- Front and top of a benchtop vacuum concentrator's cabinet, 400 a year. Spills must not reach the mains parts inside.
- Datum (x, y, z): centre, front face, bench. Side panels stand 287 mm apart. Their edge rises from the floor (z 23.5) at 45° to z 63, upright to z 229, then at 45° to z 286.
- Behind: bulkhead at y 410, under a hood whose lip ends at y 405.5.
- Through the top: chamber neck 261.4 across at y 213, its flange 279 below; lid hook 2 x 18 at x 119.5, y 81; lid stay 2 thick at x 124, y 310 to 341.
- Hinge holes: x ±58 and ±119, y 389.5.
- Keypad 262 x 71 on the upper slope; switch frame 31 x 38 at x 117, z 93.
- Fingers reach under the lid's front corners.
- 100 N on the open lid pulls the stay's anchorage with 100 x 318 / 35 = 910 N.
- The shop's deburring drum is too small.

Spills decide the shape. Front, key slope, deck and rear kerb are one laser-cut and folded sheet of 1.5 mm DC01 steel, so no seam crosses the deck. The kerb stands 20 mm high behind the hood's lip and turns liquid away from the rear bay.

The chamber's opening is 268 mm across. That leaves 3.3 mm round the neck, while the flange still laps 5.5 mm under the edge, where foam can seal it. The slots for hook and stay are 5 mm wide, which gives each 1.5 mm a side. With the lid up, the hook's slot is an open hole of 5 x 30 mm, and the mains switch's leads pass straight below it. A spill can fall through onto them, and would creep along them to bare terminals, which the brief forbids. So the console as drawn misses the brief until the mains switch has a rubber boot that closes the back of its body. The switch's designer is asked for one before the console is made, 21 x 29 mm inside to grip the body's 21.8 x 29.8 mm. The leads must leave the boot through its underside, at z 78, and pass below the slot at z 70 or lower. Drops then run away from the terminals and wet only the leads' insulation. The boot is pushed on from behind, where the console is open until it stands on the floor.

The deck's sides fold down 28 mm. They stiffen it and give the stay's anchorage a second wall to pull on. A 14.5 mm hole in the right fold lets the stay's screw in. Both front corners are cut out, 12.5 x 36 mm, for finger pockets.

The flat blank is brushed before folding, which breaks the exposed edges by 0.3 mm without the drum. Powder coat follows.

The model, in CadQuery:

```python
"""Console. Chin, front, key slope, deck and kerb in one."""

import cadquery as cq

WIDTH, HEIGHT = 290, 310
SHEET, BEND_R, HEAVY = 1.5, 1.5, 2
SETBACK = SHEET + BEND_R
EDGE_BREAK = 0.3  # on the cut edges of the outer panels
OUTER, INNER = WIDTH / 2, WIDTH / 2 - SHEET
FOOT_H = 22
SOLE, CHIN, BROW, DECK = FOOT_H + SHEET, 63, 229, 286
CHIN_Y, DECK_Y, HOOD_Y, WALL_Y = CHIN - SOLE, DECK - BROW, 404, 410
UNDER_DECK, FLANGE = DECK - SHEET, 22
DECK_FOLD, KERB_Z, KERB_SCREW_Z = 28, DECK + 20, DECK + 11  # the kerb behind the hood's lip turns spills off to the sides
POCKET_X, POCKET_Y, POCKET_Z = 131, (63, 99), 258
SIDE_SCREWS, SIDE_SCREW_Z = (119, 299), 274
CLEAR = {2: 2.4, 3: 3.4, 4: 4.5, 5: 5.5, 6: 6.6}
CLINCH = {3: (4.2, 6.3, 1.5), 4: (5.4, 7.9, 2), 5: (6.4, 8.7, 2)}  # hole, body, height
SLOPE = cq.Plane(origin=(0, 0, BROW), xDir=(1, 0, 0), normal=(0, -1, 1))
KEYS = [(-87, 51, 23, 10), (-87, 39, 23, 10), (-87, 27, 23, 10), (-59, 51, 15, 11), (-31.5, 27, 15, 11), (-12, 27, 19, 11),
        (12, 27, 19, 11), (31.5, 27, 15, 11), (59, 51, 15, 11), (59, 28, 15, 11), (83, 39, 22, 13)]
LAMPS = [(-103, 62), (-103, 51), (-103, 39), (-103, 27), (-59, 60), (-36, 58), (4, 62), (4, 58), (59, 60), (59, 37.5)]
LAMP = (5, 2)
STEM_HOLE = 5
LAMP_PLAY = 0.5
WINDOWS, WINDOW = [(-19.5, 45.5), (19.5, 45.5)], (36, 15)
CONTROL_POSTS = [(-111, 41), (111, 41), (-46, 18), (46, 18), (-46, 60), (46, 60)]
SWITCH_AT = (117, 93)
BEZEL_WELL = (28, 35)
BEZEL_WALL = 1.5
HINGE_Y = 380
HINGE_X = 88.5
HINGE_HOLES, HINGE_REACH = (-30.5, 30.5), 9.5
STAY_X = 124
STAY_Y = 318
GUIDE_DROP = 12
STAY_WASHER = 14
GUIDE_Z = UNDER_DECK - GUIDE_DROP
HOOK_X = 118.5
LOCK_Y = 81
AXIS_Y, DECK_HOLE_R = 213, 134


def folded(plane, corners, start, end, t=SHEET):
    """Sheet folded through these corners of one face, the metal on their left, from start to end along the plane's normal."""
    points = [cq.Vector(*p) for p in corners]
    left = [cq.Vector(a.y - b.y, b.x - a.x).normalized() for a, b in zip(points, points[1:])]
    pairs = list(zip(left[:1] + left, left + left[-1:]))
    behind = [p + (m + n) * (t / (1 + m.dot(n))) for p, (m, n) in zip(points, pairs)]
    sheet = (
        cq.Workplane(plane)
        .workplane(offset=start)
        .polyline([(p.x, p.y) for p in points + behind[::-1]])
        .close()
        .extrude(end - start)
    )
    section = sheet.plane
    for p, q, (m, n) in list(zip(points, behind, pairs))[1:-1]:
        for corner, radius in zip((p, q) if m.cross(n).z > 0 else (q, p), (2 * t, t)):
            middle = section.toWorldCoords((corner.x, corner.y, (end - start) / 2))
            sheet = sheet.edges(cq.selectors.NearestToPointSelector(middle.toTuple())).fillet(radius)
    return sheet


def brushed(sheet, edge, back):
    """A sheet piece with its cut edges broken as far as y = back. The notches between bends stay square."""
    body = sheet.val()

    def is_cut(face):
        return 2 * face.Area() / sum(e.Length() for e in face.Edges()) < SHEET + 0.01

    def is_broken(e):
        if e.Length() <= 2 * SETBACK or e.Center().y >= back:
            return False
        return len({is_cut(face) for face in e.ancestors(body, "Face").Faces()}) == 2

    return sheet.edges().filter(is_broken).chamfer(edge)


flat = INNER - SETBACK
console = (
    folded("YZ", [(POCKET_Y[1], DECK), (DECK_Y, DECK), (0, BROW), (0, CHIN), (CHIN_Y - 1, SOLE + 1)], -INNER, INNER)
    .union(folded("YZ", [(CHIN_Y - 5, SOLE + 5), (CHIN_Y, SOLE), (CHIN_Y + FLANGE, SOLE)], -85, 85))
    .union(folded("YZ", [(WALL_Y - SHEET, KERB_Z), (WALL_Y - SHEET, DECK), (POCKET_Y[1], DECK)], -flat, flat))
    .union(folded("XZ", [(INNER, DECK - DECK_FOLD), (INNER, DECK), (-INNER, DECK), (-INNER, DECK - DECK_FOLD)],
                  SETBACK - WALL_Y, -POCKET_Y[1] - 2))
)

pockets = (
    cq.Workplane("XY", origin=(0, 0, POCKET_Z))
    .pushPoints([(s * (POCKET_X + OUTER) / 2, sum(POCKET_Y) / 2) for s in (-1, 1)])
    .rect(OUTER - POCKET_X, POCKET_Y[1] - POCKET_Y[0])
    .extrude(HEIGHT - POCKET_Z)
)

deck_holes = (
    cq.Workplane("XY", origin=(0, 0, DECK))
    .pushPoints([(0, AXIS_Y)])
    .circle(DECK_HOLE_R)
    .pushPoints([(HOOK_X + HEAVY / 2, LOCK_Y - 1)])
    .slot2D(30, 5, 90)
    .pushPoints([(s * HINGE_X + x, HINGE_Y + HINGE_REACH) for s in (-1, 1) for x in HINGE_HOLES])
    .circle(CLINCH[3][0] / 2)
    .extrude(-SHEET)
)
stay_slot = (
    cq.Workplane("XY", origin=(STAY_X, STAY_Y + 7, DECK))
    .rect(5, 34)
    .extrude(-SHEET)
    .edges("|Z")
    .fillet(1)
)

# behind the overlay
slope_holes = (
    cq.Workplane(SLOPE)
    .pushPoints(WINDOWS)
    .rect(*WINDOW)
    .pushPoints(LAMPS)
    .rect(*(v + LAMP_PLAY for v in LAMP))
    .pushPoints([key[:2] for key in KEYS])
    .circle(STEM_HOLE / 2)
    .pushPoints(CONTROL_POSTS)
    .circle(CLINCH[3][0] / 2)
    .extrude(-SHEET)
)

switch_hole = (
    cq.Workplane("XZ")
    .pushPoints([SWITCH_AT])
    .rect(*(v + 2 * BEZEL_WALL + 0.3 for v in BEZEL_WELL))
    .extrude(-SHEET)
)

# way in for the stay's guide screw, and the earth stud
right_holes = (
    cq.Workplane("YZ", origin=(INNER, 0, 0))
    .pushPoints([(STAY_Y, GUIDE_Z)])
    .circle((STAY_WASHER + 0.5) / 2)
    .pushPoints([(385, DECK - DECK_FOLD / 2)])
    .circle(4 / 2)
    .extrude(-SHEET)
)

# fixings to the sides, the chassis and the bulkhead
side_holes = (
    cq.Workplane("YZ")
    .pushPoints([(y, SIDE_SCREW_Z) for y in SIDE_SCREWS])
    .circle(CLINCH[4][0] / 2)
    .extrude(OUTER, both=True)
)
chassis_holes = (
    cq.Workplane("XY", origin=(0, 0, SOLE))
    .pushPoints([(x, CHIN_Y + 13) for x in (-60, 60)])
    .circle(CLINCH[4][0] / 2)
    .extrude(SHEET)
)
kerb_holes = (
    cq.Workplane("XZ", origin=(0, WALL_Y, 0))
    .pushPoints([(x, KERB_SCREW_Z) for x in (-60, 100)])
    .circle(CLEAR[4] / 2)
    .extrude(SHEET)
)

console = (
    console.cut(pockets)
    .cut(deck_holes)
    .cut(stay_slot)
    .cut(slope_holes)
    .cut(switch_hole)
    .cut(right_holes)
    .cut(side_holes)
    .cut(chassis_holes)
    .cut(kerb_holes)
)

result = brushed(console, EDGE_BREAK, back=HOOD_Y)
```
